Needed: 1200 a year, as the anchor for both ends of the braces that hold a glass wall at its lean. Half are welded to the wall's uprights and half to the base.

- Upper seat: the rear face of an upright 50 mm wide; the lug stands in line with the upright.
- Lower seat: the top of a tube 80 mm wide; the lug stands across it.
- The brace ends in a flat plate 10 mm thick, clamped to the lug's side by an M16 screw 55 mm from the seat. The plate reaches 28 mm past the screw.
- The screw must be adjustable by 8 mm either way, parallel to the seat, to take up welding errors and trim the lean.
- Load: 1.5 kN through the screw. On the upright it acts nearly parallel to the seat.

One shape serves both seats: a plate 70 mm long at its foot, 83 mm high and 10 mm thick. It is laser-cut from S235, slot included, and welded on edge.

The slot is 17.5 mm wide and lets the screw move 16 mm in all. At either end of it 18 mm of metal remains, and 19 mm above it. The foot fits across the 80 mm tube.

On the upright the load tries to tip the lug: 1500 N x 55 mm = 82.5 N m. The foot's section modulus is 10 x 70² / 6 = 8167 mm³, so the stress is 10 MPa.

There the slot also lies nearly along the load, so friction must hold the setting. With a friction of 0.1 the screw needs 15 kN of clamping force, which is modest for M16. But alone, the head's bearing face, 22.5 mm across, rests on only 48 mm² beside the slot: 15 kN makes 310 MPa there, and S235 yields at 235 MPa. So the designer of the brace and its screws is asked for a steel washer under each head on the lug, 30 mm across and 3 mm thick. It rests on 213 mm², which brings the pressure down to 70 MPa, and the lug's side has room for it all along the slot. The 40 mm screw is long enough: plates and washer take 23 mm and the nut 14.8 mm, so 2 mm of thread stands out. The top corners are rounded to 20 mm.

The part in CadQuery (millimetres):

```python
"""Brace lug."""

import cadquery as cq

CLEARANCE = {3: 3.4, 4: 4.5, 5: 5.5, 6: 6.6, 8: 9, 10: 11, 12: 13.5, 16: 17.5, 20: 21, 24: 25}  # ISO 273
PLATE = 10  # most steel plates
LUG_BASE, LUG_PIN, LUG_SLOT = 70, 55, 16
BOLT_SIZE = 16

slot_width = CLEARANCE[BOLT_SIZE]
slot = (
    cq.Workplane("YZ")
    .center(0, LUG_PIN)
    .slot2D(LUG_SLOT + slot_width, slot_width)
    .extrude(PLATE)
)  # sets the lean

lug = (
    cq.Workplane("XY")
    .box(PLATE, LUG_BASE, LUG_PIN + 28, centered=(False, True, False))
    .edges("|X and >Z")
    .fillet(20)
    .cut(slot)
)

result = lug
```
